Two HO cars hold together by a pair of these hooks, which must push each other open when the cars meet, spring shut and then carry 2 N; we need 40,000 a year. With the 0.8 mm pivot pin as datum and the train ahead, the tail lies in a slot 1.5 mm high, the line of pull runs 0.15 mm to the right of the pin, and a coil spring of 1.0 mm outside and 0.88 mm inside diameter pushes forward, ending 2.45 mm to the right and 1.1 mm ahead. The head stops the knuckle when shut at a face 1.43 mm to the right, and after 22° of opening at a radial face 8° forward of square across, while the couplers of two cars may differ in height by 0.8 mm.

Hook slides on hook without oil, so the material is acetal. The tail is 1.3 mm thick in its 1.5 mm slot and has a 1.0 mm hole on the pin.

The hook is 3.5 mm high, so two cars 0.8 mm apart in height still overlap by 2.7 mm. The nose slopes on its inner side, where the two push each other open. Behind the lip a 0.3 mm ramp draws the pair together, and because the pull passes to the right of the pin, it turns the knuckle shut.

The arm beside the throat is 1.08 mm wide. With the pull 1.8 mm from its middle, it bends at about 3.6 N·mm / 0.68 mm³, and with the direct pull sees 6 MPa.

A radial heel meets the open stop squarely. A 0.7 mm peg holds the coil. It lies on the parting plane, and the hook keeps one outline through its height, so two mould plates do.

CAD program (CadQuery, mm):

```python
"""Knuckle. x points right, y ahead and z up; the origin is 9.5 mm behind the pivot pin and 0.15 mm to its right, at mid-height of the tail."""

from math import cos, radians, sin
import cadquery as cq

PLAY = 0.2  # moulded running fits
KNUCKLE_TOP, KNUCKLE_BOTTOM = 1.85, -1.65
NOSE_X, NOSE_Y, NOSE_R, FLANK_Y, FLANK_R = 0.8, 14, 0.7, 12.7, 2  # where the flanks of the nose would meet, and where they end
HOOK_X, HOOK_Y, LIP_T, LIP_R, RAMP_X, RAMP_H = -0.5, 12.3, 0.5, 1, 0.4, 0.3  # the ramp behind the lip draws two hooks together
PIVOT = (-0.15, 9.5)
PIN_D = 0.8
TAIL_R = 1.1
TAIL_T = 1.3
THROAT_R = 1.65
HORN_Y = 11.6
SLOT_Y = 8.1
HEEL_ANGLE = 30
COIL_X = 2.3
COIL_D = 1
COIL_L = 2.5
PAD_D, PAD_L = 1.1, 0.5


def round_pivot(radius, angle):
    return PIVOT[0] + radius * cos(radians(angle)), PIVOT[1] + radius * sin(radians(angle))


x, y = PIVOT
heel, throat = round_pivot(2.9, HEEL_ANGLE), round_pivot(THROAT_R, HEEL_ANGLE)

# hook: the inner flank opens the other knuckle, the outer one slides on the fixed arm of the other coupler's head, which reaches round this nose
corners = [
    (heel[0], FLANK_Y, FLANK_R),
    (NOSE_X, NOSE_Y, NOSE_R),
    (HOOK_X, HOOK_Y + LIP_T, LIP_R),
    (HOOK_X, HOOK_Y, 0),
    (RAMP_X, HOOK_Y + RAMP_H, 0.55),
    (throat[0], HOOK_Y + RAMP_H, 0.55),
]
hook = (
    cq.Workplane("XY", origin=(0, 0, KNUCKLE_BOTTOM))
    .polyline([throat, heel] + [(cx, cy) for cx, cy, _ in corners])
    .close()
    .extrude(KNUCKLE_TOP - KNUCKLE_BOTTOM)
)
for cx, cy, radius in corners:
    if radius:
        middle = (cx, cy, (KNUCKLE_TOP + KNUCKLE_BOTTOM) / 2)
        hook = hook.edges(cq.selectors.NearestToPointSelector(middle)).fillet(radius)
hook = hook.edges("%CIRCLE").filter(lambda edge: edge.radius() > 1.5).fillet(0.15)

# groove in the nose
groove = cq.Workplane("XY", origin=(heel[0] - 0.4, FLANK_Y + 0.3, KNUCKLE_BOTTOM)).box(
    0.12, 0.4, -KNUCKLE_BOTTOM, centered=(True, True, False)
)

# tail
web = (
    cq.Workplane("XY")
    .polyline([(x + 0.9, y - 0.5), round_pivot(2, HEEL_ANGLE), (1.6, HORN_Y - 0.1), (x - TAIL_R, y + 0.8), (x - TAIL_R, y)])
    .close()
    .extrude(TAIL_T / 2, both=True)
)
pin_hole = cq.Workplane("XY").center(x, y).circle((PIN_D + PLAY) / 2).extrude(TAIL_T, both=True)
tail = cq.Workplane("XY").center(x, y).circle(TAIL_R).extrude(TAIL_T / 2, both=True).union(web).cut(pin_hole)

# a pad with the peg that enters the knuckle spring, and a cone behind it
seat = (
    cq.Workplane("XY", origin=(COIL_X, SLOT_Y + COIL_L, 0))
    .polyline([
        (0, -0.45),
        (COIL_D / 2 - 0.15, -0.45),
        (COIL_D / 2 - 0.15, 0),
        (PAD_D / 2, 0),
        (PAD_D / 2, PAD_L),
        (0.2, PAD_L + 0.5),
        (0, PAD_L + 0.5),
    ])
    .close()
    .revolve(360, (0, 0, 0), (0, 1, 0))
)

result = hook.cut(groove).union(tail).union(seat)
```
